Noodles stick in the grooves of a pasta cutter and have to be lifted out along its whole length. The cutter is 17.6 mm across its lands and 10 mm at its groove floors. Counted from its middle, eight grooves of 8.55 mm are centred from -63.75 to 55.25 mm at 17 mm pitch, and a last one runs from 68 to 72.5 mm. The part mounts on a flat steel ledge, 5.5 mm wide, which lies parallel to the tangent at the groove floor and starts 8.7 mm from the point of contact. The ledge is set 0.6 mm too close, so that the part must give way by that much and keep pressing. Bush flanges stand 73.5 mm to each side of the middle. The second cutter of the pair has the same grooves end for end and takes the same part: 100,000 a year, in contact with moist dough.

It has to press lightly, wear little and fit between the lands, which calls for a spring: 0.3 mm strip of 301 stainless. Bent 0.6 mm over the 8.7 mm free length, it sees at most 3 × 190,000 × 0.6 × 0.3 / (2 × 8.7²), about 680 MPa, which hard-rolled strip bears.

Nine teeth enter the nine grooves with about 0.4 mm on each side, so that they don't scrape the cutting edges. They are 8.2 mm long because the lands reach 7.6 mm back from the contact point; the solid part of the strip starts just behind them. The tips are ground to a 20 degree chisel with the flat side on the groove floor, to get under the noodle.

The strip is 14.2 mm wide, 8.7 free and 5.5 on the ledge, where it is spot welded. Its 146.4 mm length clears the bush flanges. Blanking makes all the teeth at once.

The part in OpenSCAD (millimetres):

```openscad
// Wide comb.

$fn = 96;

HALF = 75;
BUSH_FLANGE = 1.5;
END_PLAY = 0.3;
BODY = HALF - BUSH_FLANGE - END_PLAY;
WIDE_CUT = 8.5;
CUT_HALF = 72.5;
SIDE_PLAY = 0.05;
COMB_W = 14.2;
TOOTH_L = 8.2;
TOOTH_PLAY = 0.4;
BLADE_T = 0.3;  // combs and scrapers
BLADE_BEVEL = 20;
eps = 0.01;

// A scraper, or a comb's blank: flat spring strip with a chisel edge.
module make_blade(width) {
    rotate([90, 0, 90])
        linear_extrude(2 * BODY, center = true)
            polygon([
                [0, 0],
                [width, 0],
                [width, BLADE_T],
                [BLADE_T / tan(BLADE_BEVEL), BLADE_T]
            ]);
}

// From and to of each groove; the rear cutter has its grooves opposite the front one's lands.
function grooves(cut, front) =
    let (
        count = floor((CUT_HALF - 2) / cut),
        edges = concat([-CUT_HALF], [for (k = [-count:count]) k * cut], [CUT_HALF])
    )
    [
        for (i = [0:len(edges) - 2])
            if ((abs(i - count - 1) % 2 == 1) != front)
                [edges[i] - SIDE_PLAY / 2, edges[i + 1] + SIDE_PLAY / 2]
    ];

function comb_teeth(cut) =
    [for (g = grooves(cut, true)) [g[0] + TOOTH_PLAY, g[1] - TOOTH_PLAY]];

module gaps(cut) {
    translate([0, 0, -eps])
        linear_extrude(BLADE_T + 2 * eps)
            difference() {
                translate([-HALF, -eps])
                    square([2 * HALF, TOOTH_L + eps]);
                for (t = comb_teeth(cut))
                    translate([t[0], -2 * eps])
                        square([t[1] - t[0], TOOTH_L + 3 * eps]);
            }
}

module make_comb(cut) {
    difference() {
        make_blade(COMB_W);
        gaps(cut);
    }
}

make_comb(WIDE_CUT);
```
